In a grab's yoke, a 35 mm pin passes through a jaw lever and needs support on the lever's outer side, where it delivers about half of 65 kN. The lever's outer face is 101.75 mm from the yoke's middle, and the jaw's arm limits the room at 151 mm, of which the pin's keeper and its M10 screw, 48 mm from the pin, take 18.4 mm. The force goes on into two 9.5 mm ribs, 24 to 34 mm above and below the pin's line, that start 64 mm from the pin and whose outer edges slope inward by 5° from 92 mm on. This hand is needed 120 times a year.

The ribs turn inward by 5°, and the plate has to lie on them all the way to be welded. So it is cut by laser from 12.7 mm S355 and bent once, by 5°, at 92 mm from the pin.

Round the pin it has a 41 mm radius. Half the pull gives 32,500 / ((82 − 35) × 12.7) = 54 MPa beside the hole. The inner face stands 1.75 mm off the lever, and the pin's seat is bored with a 1 mm lead-in. The plate is thick enough to tap the M10 thread straight into it.

Past the keeper's screw the middle carries little, because the force leaves through the ribs. A mouth with an 11 mm radius at its root is cut out there. Two prongs remain and follow the ribs to about 160 and 166 mm from the pin. The shorter one narrows to 6 mm, so its load passes into the rib gradually.

The model, in build123d:

```python
"""Left cheek: the origin is on the pin's axis in the inner face, 103.5 mm from the yoke's middle; X along the ribs, Y up, Z outward."""

from collections import namedtuple
from functools import cache
from math import asin, atan2, cos, radians, sin, tan
from build123d import *

T6 = 6.35
T13 = 12.7
LEAD = 1
BEND_K = 0.43
Thread = namedtuple("Thread", "d pitch core")
M10 = Thread(10, 1.5, 8.5)
Drilling = namedtuple("Drilling", "at along d depth thread tapped", defaults=(None, 0))
UP, DOWN = (0, 0, 1), (0, 0, -1)


def tapped(at, along, thread, depth, drilled=None):
    return Drilling(at, along, thread.core, drilled or depth + 2 * thread.pitch, thread, depth)


YOKE_PIN_D = 35
BEND_R = 20
YOKE_FLAG = (27, 48, 14, T6)
YOKE_EYE_R = 41
YOKE_H = 70
CHEEK_BEND_AT = 92
CHEEK_BEND = 5
CHEEK_L = 166
RIB_START = 64


def belt(*wheels):
    """An outline like a belt, anticlockwise round (x, y, radius): a hollow for a negative radius, a corner for none."""
    wheels = [(Vector(w[0], w[1]), w[2] if len(w) > 2 else 0) for w in wheels]
    runs = []
    for (a, ra), (b, rb) in zip(wheels, wheels[1:] + wheels[:1]):
        heading = atan2((b - a).Y, (b - a).X) + asin((ra - rb) / (b - a).length)
        out = Vector(sin(heading), -cos(heading))
        runs.append((a + out * ra, b + out * rb, Vector(cos(heading), sin(heading))))
    edges = []
    for (start, end, way), (onward, _, _) in zip(runs, runs[1:] + runs[:1]):
        edges.append(Edge.make_line(start, end))
        if (onward - end).length > 1e-6:
            edges.append(Edge.make_tangent_arc(end, way, onward))
    return Face(Wire(edges))


def drill(*holes, pointed=False):
    def cutter(hole, d, depth):
        return Solid.make_cylinder(d / 2, depth + 3, Plane(Vector(hole.at) - Vector(hole.along) * 3, z_dir=hole.along))

    add([cutter(h, h.d, h.depth) for h in holes], mode=Mode.SUBTRACT)
    if pointed:
        floors = [Plane(Vector(h.at) + Vector(h.along) * h.depth, z_dir=h.along) for h in holes]
        add([Solid.make_cone(h.d / 2, 0, h.d / 2 / tan(radians(59)), floor) for h, floor in zip(holes, floors)], mode=Mode.SUBTRACT)
    if threaded := [h for h in holes if h.thread]:
        add([cutter(h, h.thread.d, h.tapped) for h in threaded], mode=Mode.SUBTRACT)


def seat(d, z, *places):
    """A bored hole with its lead-in at height z."""
    with Locations(*[(*p, z) for p in places]):
        CounterSinkHole(d / 2, d / 2 + LEAD, counter_sink_angle=90)


KNEE_START = CHEEK_BEND_AT - BEND_R * tan(radians(CHEEK_BEND / 2))
KNEE_END = KNEE_START + radians(CHEEK_BEND) * (BEND_R + BEND_K * T13)
PRONG_END = KNEE_END + CHEEK_L - 2 * CHEEK_BEND_AT + KNEE_START
CHEEK_OUTLINE = [(0, 0, YOKE_EYE_R), (RIB_START, -YOKE_H / 2), (PRONG_END - 6, -YOKE_H / 2), (PRONG_END - 6, 6 - YOKE_H / 2), (KNEE_END + 1, 0), (82, 11, -11),
                 (PRONG_END, 22), (PRONG_END, YOKE_H / 2), (RIB_START, YOKE_H / 2)]  # in the flat: two prongs that follow the ribs, and the mouth between them
CHEEK_SCREW_HOLE = tapped((YOKE_FLAG[1], 0, T13), DOWN, M10, T13)


@cache
def make_left_cheek():
    flat = belt(*CHEEK_OUTLINE)
    knee = Pos(KNEE_START, 0, -BEND_R) * Rot(0, CHEEK_BEND, 0) * Pos(-KNEE_END, 0, BEND_R)
    with BuildPart() as cheek:
        extrude(flat.split(Plane.YZ.offset(KNEE_START), Keep.BOTTOM), T13, dir=UP)
        revolve(cheek.faces().group_by(Axis.X)[-1], Axis((KNEE_START, 0, -BEND_R), (0, 1, 0)), CHEEK_BEND)
        add([knee * Solid.extrude(f, (0, 0, T13)) for f in Compound(flat.split(Plane.YZ.offset(KNEE_END), Keep.TOP)).faces()])
        seat(YOKE_PIN_D, T13, (0, 0))
        drill(CHEEK_SCREW_HOLE)
    return cheek.part


result = make_left_cheek()
```
